A torque-sensing tube inside a screwdriver's housing needs two identical pins, fitted from above once the tube is in. One keys its fixed end; the other stops its free end in an overload. Heights are from the tube's axis.

- Housing: flat top at 15, two 3 mm reamed holes. One runs down to 6, the other ends at 11
- Slots in the tube: 3.02 wide for the key, 3.16 for the stop; both floors at 4.5
- Tube surface: 6 at the key, 7.3 at the stop
- Side load in an overload: up to 750 N on the key, 175 N on the stop
- With no torque on the tube, the stop must stand clear of its slot's sides by 0.08 or more
- A circuit board lies at 16.5
- 600 pins a year

One pin serves both holes because the two slots make the difference. A 2.98 tip has 0.02 a side in the key's slot and 0.09 in the stop's.

The 0.09 holds only while the tube is centred on its key. Turned against the key, the tube moves 0.02 x 7.3 / 6 = 0.024 at the stop, which would leave 0.066 on one side of a 3.16 slot: 0.014 short of the 0.08 required. The tube's designer is therefore asked to widen the stop's slot to 3.20, which leaves 0.11 - 0.024 = 0.086. The pin keeps its 2.98 tip: a slimmer one would have more play at the key too, and let the tube turn further.

Depth matters: touching a slot's floor would load the sensor. A head, 5 across and 1 high, stops on the housing's top, so the tip always ends at 4.8, 0.3 above the floor. The head stays 0.5 under the board.

Only the upper 4 mm is pressed, at 3.012. That is all the wall that the shorter hole has, and the slimmer tip drops through before the press begins.

The stop is the harder case in bending, since it stands free below 11. 175 N acting near 6 gives 175 x 5 = 875 N mm, about 340 MPa in bending. Hardened 100Cr6 takes that easily and resists denting by the slot. The pins are turned, hardened, and ground on tip and seat.

The part in build123d (millimetres):

```python
"""Pin for both key and stop. z runs up from the tip, its front end, which sits 4.8 above the tube's axis."""

from types import SimpleNamespace
from typing import NamedTuple
from build123d import *

class Step(NamedTuple):
    """One length of a turned outline: a plain or drilled round, cone, thread or groove."""
    kind: str
    d: float
    length: float
    d_end: float
    pitch: float = 0
    start: float = 0

    @property
    def end(self):
        return self.start + self.length

    @property
    def middle(self):
        return self.start + self.length / 2


def plain(d, length):
    return Step("plain", d, length, d)


def steps(start=0, **named):
    """Named steps, laid end to end from the front."""
    for name, step in named.items():
        named[name], start = step._replace(start=start), start + step.length
    return SimpleNamespace(**named)


LIGHT_PRESS = 0.012  # small hardened pins and thin sleeves
SLIP = 0.02
EDGE = 0.3  # lead-in and edge break
BODY_PIN_D = 3
BODY_PIN = steps(tip=plain(BODY_PIN_D - SLIP, 6.2), seat=plain(BODY_PIN_D + LIGHT_PRESS, 4), head=plain(5, 1))


def outline(named, edge=EDGE, inside=False, open_ends=(True, True)):
    """Radius and z along the steps. Outside corners are chamfered, except beside grooves and at steps of 0.15 or less; threads get a full lead-in."""
    row, way, points = list(vars(named).values()), -1 if inside else 1, []

    def corner(step, other, d, other_d, is_open):
        if step.kind in ("cone", "groove", "drilled") or step.kind == "thread" and inside:
            return 0
        size = min(0.65 * step.pitch or edge, step.length / 3)
        if other is None:
            return size * is_open
        drop = way * (d - other_d) / 2
        return min(size, drop if step.pitch else drop / 2) if other.kind != "groove" and drop > 0.15 else 0

    for before, step, after in zip([None, *row], row, [*row[1:], None]):
        first = corner(step, before, step.d, before and before.d_end, open_ends[0])
        last = corner(step, after, step.d_end, after and after.d, open_ends[1])
        for r, z in ((step.d / 2 - way * first, step.start), (step.d / 2, step.start + first),
                     (step.d_end / 2, step.end - last), (step.d_end / 2 - way * last, step.end)):
            if not points or abs(points[-1][0] - r) + abs(points[-1][1] - z) > 1e-6:
                points.append((r, z))
    return points


def half_section(points):
    with BuildSketch(Plane.XZ) as section:
        with BuildLine():
            Polyline((0, points[0][1]), *points, (0, points[-1][1]), close=True)
        make_face()
    return section.sketch


def shaft(named, edge=EDGE):
    return half_section(outline(named, edge))


with BuildPart() as pin:
    revolve(shaft(BODY_PIN), Axis.Z)

result = pin.part
```
